Three of these stand in a row in each 12 V lamp switch, so 150,000 are needed a year. Each fastens a terminal to an insulating board and is itself the fixed contact on the other side.

- Stack to clamp: board 2.5 mm with a 2.4 mm hole, then terminal 1.2 mm with a 2.3 mm hole.
- Pitch along the row: 9.4 mm.
- A flat brass skid, 6 mm wide and 6.6 mm long on its flat, slides along the row under 4.3 N at rest on a contact, rising to about 10 N on the way to the next. Its ends slope away at 25 degrees.
- The skid must touch the next contact before it leaves the last.
- Contact faces stand 0.6 mm proud of the board, level with other contacts alongside.
- Current: 15 A, at no more than 5 A/mm².
- The joint must stay tight, since the terminal's wire screw is tightened against it.

Copper carries the current and is soft enough to set cold against laminate. A 2.3 mm shank has 4.2 mm² of section, so 15 A gives 3.6 A/mm².

The skid is 6.6 mm long and the pitch 9.4 mm, so each contact needs a flat of more than 2.8 mm. I make the crown 3.6 mm across, rounded at 1 mm, which leaves 3.2 mm flat and an overlap of about 0.4 mm. From there the head slopes down to a 0.3 mm land at 5 mm diameter. The skid rides up that slope, and the wide head spreads the clamping force on the board.

The piece is cold headed from wire. At assembly a punch forms the outer head, 3.4 mm across and 0.6 mm high, over the terminal. The chequer of 0.2 mm grooves is the punch's mark.

CAD program (CadQuery, mm):

```python
"""Contact rivet."""

import cadquery as cq

BOARD_T = 2.5
EDGE_R = 0.5
CONTACT_H = 0.6  # height of the contact heads
SET_D, SET_H, CHEQUER_PITCH, CHEQUER_W = 3.4, 0.6, 0.8, 0.2
RIVET_HOLE = 2.3
HEAD_D, HEAD_LAND, CROWN_D, CROWN_R = 5, 0.3, 3.6, 1  # the contact head
TERMINAL_T = 1.2

top = BOARD_T + TERMINAL_T

rivet = (
    cq.Workplane("XZ")
    .polyline([
        (0, -CONTACT_H),
        (CROWN_D / 2, -CONTACT_H),
        (HEAD_D / 2, -HEAD_LAND),
        (HEAD_D / 2, 0),
        (RIVET_HOLE / 2, 0),
        (RIVET_HOLE / 2, top),
        (SET_D / 2, top),
        (SET_D / 2, top + SET_H),
        (0, top + SET_H),
    ])
    .close()
    .revolve(360, (0, 0, 0), (0, 1, 0))
    .faces("<Z").edges().fillet(CROWN_R)
    .faces(">Z").edges().fillet(EDGE_R)
)

chequer = (
    cq.Workplane("XY", origin=(0, 0, top + SET_H))
    .rarray(CHEQUER_PITCH, CHEQUER_PITCH, 3, 1)
    .rect(CHEQUER_W, SET_D)
    .extrude(-CHEQUER_W)
    .rarray(CHEQUER_PITCH, CHEQUER_PITCH, 1, 3)
    .rect(SET_D, CHEQUER_W)
    .extrude(-CHEQUER_W)
)

result = rivet.cut(chequer)
```
